- Fixed upper half of the quick-release joint from which a camera crane's head hangs. Datum: the joint face, with heights upward.
- Crane: a flat mount plate 36 mm up, with a 40 mm pilot bore and six M6 threads on a 100 mm circle.
- Clamp: a V-ring grips both halves. On this side it needs a 150 mm flange, 4.5 mm thick, with a 45 degree back down to 144.6 mm, and a groove that ends at 9 mm.
- Head: its round lid, 131.7 mm across, rises 26.6 mm into this part and centres it. A 3 mm dowel stands 2.5 mm above the joint, 72.3 mm from the axis, at the front, midway between two of the plate's threads.
- Loads: 181 N hanging, and a 200 N knock up to 715 mm below the joint, with the lens pointing down.
- Outdoors; 60 a year.

The head's lid fixes the inside and the clamp fixes the rim, so the adapter is an upturned cup. It is turned from 6061 from both ends.

The bore is 132 mm, 0.3 mm over the lid, and chamfered at the mouth to find it. The ceiling lies at 27 mm, just above the lid's top. From there to the mount plate the roof is 9 mm thick. Beyond 120 mm diameter, outside the screws, it drops to 3 mm to save weight. Under the clamp's groove the wall is still 6.3 mm.

At the mount plate, 36 mm above the joint, the knock makes 200 × 0.751 = 150 N m, which loads the worst screw with about 1.0 kN. The six M6 screws are countersunk from inside, since the lid leaves no room for heads. A 4 mm high spigot centres the cup in the plate, and a 3.2 mm hole takes the dowel. The ten shallow flutes outside carry no load.

The part in CadQuery (millimetres):

```python
"""Mount adapter. Stays on the jib. The pan lid centres the head in it, and a dowel clocks it. The joint face lies at z = 63."""

import cadquery as cq

HEAD_DROP = 370
CLEAR = {2.5: 2.9, 3: 3.4, 4: 4.5, 5: 5.5, 6: 6.6, 8: 9, 10: 11}
PLATFORM_Z = (92, 110, 120)
MOUNT_T = 12
PAN_Z = 369  # height of z = 0 over the point where the head's pan, roll and tilt axes meet
DRUM_R = 75
DRUM_JOINT = 63
DRUM_TOP = 93
CLAMP_FLANGE = 4.5
CLAMP_LIP = 4.5
CLAMP_GROOVE_R = 72.3
KEY_R, KEY_D, KEY_LENGTH, KEY_DEPTH = 72.3, 3, 6, 3.5
FLUTES = 10
FLUTE_R = 20
FLUTE_DEPTH = 1.5
ADAPTER_PILOT = 40
MOUNT_Z = PLATFORM_Z[1] - MOUNT_T


def clamp_groove(side):
    """Corners of the flange and groove that the clamp ring grips, from the drum's joint outward."""
    a, b = DRUM_JOINT + side * CLAMP_FLANGE, DRUM_JOINT + side * (CLAMP_FLANGE + CLAMP_LIP)
    return [(DRUM_R, DRUM_JOINT), (DRUM_R, a), (CLAMP_GROOVE_R, a + side * (DRUM_R - CLAMP_GROOVE_R)), (CLAMP_GROOVE_R, b), (DRUM_R, b)]


ADAPTER_TOP = MOUNT_Z + HEAD_DROP - PAN_Z
ADAPTER_BORE, ADAPTER_CEILING = 66, DRUM_TOP - 3
ADAPTER_SECTION = [(ADAPTER_BORE, DRUM_JOINT + 1), (ADAPTER_BORE + 1, DRUM_JOINT), *clamp_groove(1), (DRUM_R, DRUM_TOP), (60, DRUM_TOP), (60, ADAPTER_TOP), (ADAPTER_PILOT / 2 - 0.03, ADAPTER_TOP),
                   (ADAPTER_PILOT / 2 - 0.03, ADAPTER_TOP + 3.5), (ADAPTER_PILOT / 2 - 0.53, ADAPTER_TOP + 4), (0, ADAPTER_TOP + 4), (0, ADAPTER_CEILING), (ADAPTER_BORE, ADAPTER_CEILING)]

flutes = (
    cq.Workplane("XY", origin=(0, 0, DRUM_JOINT + CLAMP_FLANGE + CLAMP_LIP))
    .polarArray(DRUM_R + FLUTE_R - FLUTE_DEPTH, 180 / FLUTES, 360, FLUTES)
    .circle(FLUTE_R)
    .extrude(DRUM_TOP - DRUM_JOINT - CLAMP_FLANGE - CLAMP_LIP)
)
drum_key = (
    cq.Workplane("XY", origin=(0, -KEY_R, DRUM_JOINT))
    .circle((KEY_D + 0.2) / 2)
    .extrude(KEY_LENGTH - KEY_DEPTH + 0.5)
)
ceiling = cq.Workplane(cq.Plane(origin=(0, 0, ADAPTER_CEILING), xDir=(1, 0, 0), normal=(0, 0, -1)))

adapter = (
    cq.Workplane("XZ")
    .polyline(ADAPTER_SECTION)
    .close()
    .revolve(360, (0, 0, 0), (0, 1, 0))
    .cut(flutes)
    .copyWorkplane(ceiling)
    .polarArray(50, 0, 360, 6)
    .cskHole(CLEAR[6], 2.24 * 6, 90, depth=ADAPTER_TOP - ADAPTER_CEILING)
    .cut(drum_key)
)

result = adapter
```
